- One sheet of the rotor core in a ten-pole servo motor. It carries the magnets' flux and passes torque to the shaft.
- The core is 50 mm long and holds two rows of ten magnets. The stator has twelve slots, and cogging must be weakened.
- Shaft seat: 45.06 mm, pressed. Its key is 10 mm wide and its top stands 25.5 mm from the axis.
- Magnets: glued tiles, inner radius 47.03 mm, each covering 33.8° of its 36° pitch. They need locating while the glue cures.
- Core and brake hub are each keyed to the shaft, and their keys don't quite fill the keyways. That leaves the rotor about 90 g mm light on the keys' side, and the core should offset that.
- Peak torque 46.5 N m over the whole core; top speed 3,000 rpm.
- 1.2 million sheets a year, a hundred to a core.

At 1.2 million a year this is a progressive-die part in M400-50A, 0.5 mm thick, a hundred to a core.

The rim is 94 mm across. Ten ribs, 1.6 mm wide and 0.8 mm high, stand in the gaps between magnets and leave each about 0.1 mm a side.

Ten poles and twelve slots cog every 6°, so the rows should stand 3° apart. The keyway is punched 1.5° off a pole's middle. Turning the second row's sheets over puts it 1.5° off the other way, and one die serves both rows.

Ten holes on a 69 mm circle, nine of them 12 mm, take out weight. They lie behind the pole middles, where the flux parts to both sides; between the poles the iron is whole. The hole opposite the keyway is 12.4 mm, which takes about 100 g mm off the far side and so offsets the unfilled keyways.

The bore is 45 mm, for a 0.06 mm press. The keyway is 10.1 mm wide.

CAD program (FreeCAD, mm):

```python
"""Rotor lamination."""

import math
import FreeCAD as App
import Part
from FreeCAD import Vector

SHEET = 0.5
SLOT_R = 0.3
POLES = 10
STAGGER = 3
CORE_D = 94
ROTOR_BORE = 45
LIGHTENING_PCD, LIGHTENING_D = 69, 12
COUNTER_HOLE_D = 12.4  # the hole opposite the keyway is larger, to balance what the keys of core and brake hub leave empty in their keyways
ROTOR_KEYWAY_W = 10.1
LOCATOR_W, LOCATOR_H = 1.6, 0.8
HUB_KEYWAY = 3.3

Z = Vector(0, 0, 1)


def polar(radius, angle):
    return radius * math.cos(math.radians(angle)), radius * math.sin(math.radians(angle))


def circle_of(pcd, count, start=0):
    return [polar(pcd / 2, start + 360 * k / count) for k in range(count)]


LIGHTENING = [(p, COUNTER_HOLE_D if k == POLES // 2 else LIGHTENING_D) for k, p in enumerate(circle_of(LIGHTENING_PCD, POLES))]


def rotor_keyway():
    """Half the stagger off a pole's middle, so that the second row, turned over, stands the whole stagger from the first."""
    start, root, side = ROTOR_BORE / 2 - 3, ROTOR_BORE / 2 + HUB_KEYWAY, ROTOR_KEYWAY_W / 2
    slot = Part.makeBox(root - start, ROTOR_KEYWAY_W, SHEET, Vector(start, -side, 0))
    corners = [e for e in slot.Edges if e.CenterOfMass.x > root - 0.01 and abs(e.CenterOfMass.y) > side - 0.01]
    return slot.makeFillet(SLOT_R, corners).rotated(Vector(0, 0, 0), Z, STAGGER / 2)


# the disc's seam is turned to lie within a rib
disc = Part.makeCylinder(CORE_D / 2, SHEET).rotated(Vector(0, 0, 0), Z, 180 / POLES)

# ribs that locate the magnets
rib = Part.makeBox(2 * LOCATOR_H, LOCATOR_W, SHEET, Vector(CORE_D / 2 - LOCATOR_H, -LOCATOR_W / 2, 0))
ribs = [rib.rotated(Vector(0, 0, 0), Z, (180 + 360 * k) / POLES) for k in range(POLES)]
lamination = disc.multiFuse(ribs).removeSplitter()

lamination = lamination.cut(Part.makeCylinder(ROTOR_BORE / 2, SHEET))
lamination = lamination.cut(rotor_keyway())
for centre, d in LIGHTENING:
    lamination = lamination.cut(Part.makeCylinder(d / 2, SHEET, Vector(*centre, 0)))

result = lamination.removeSplitter()
Part.show(result)
```
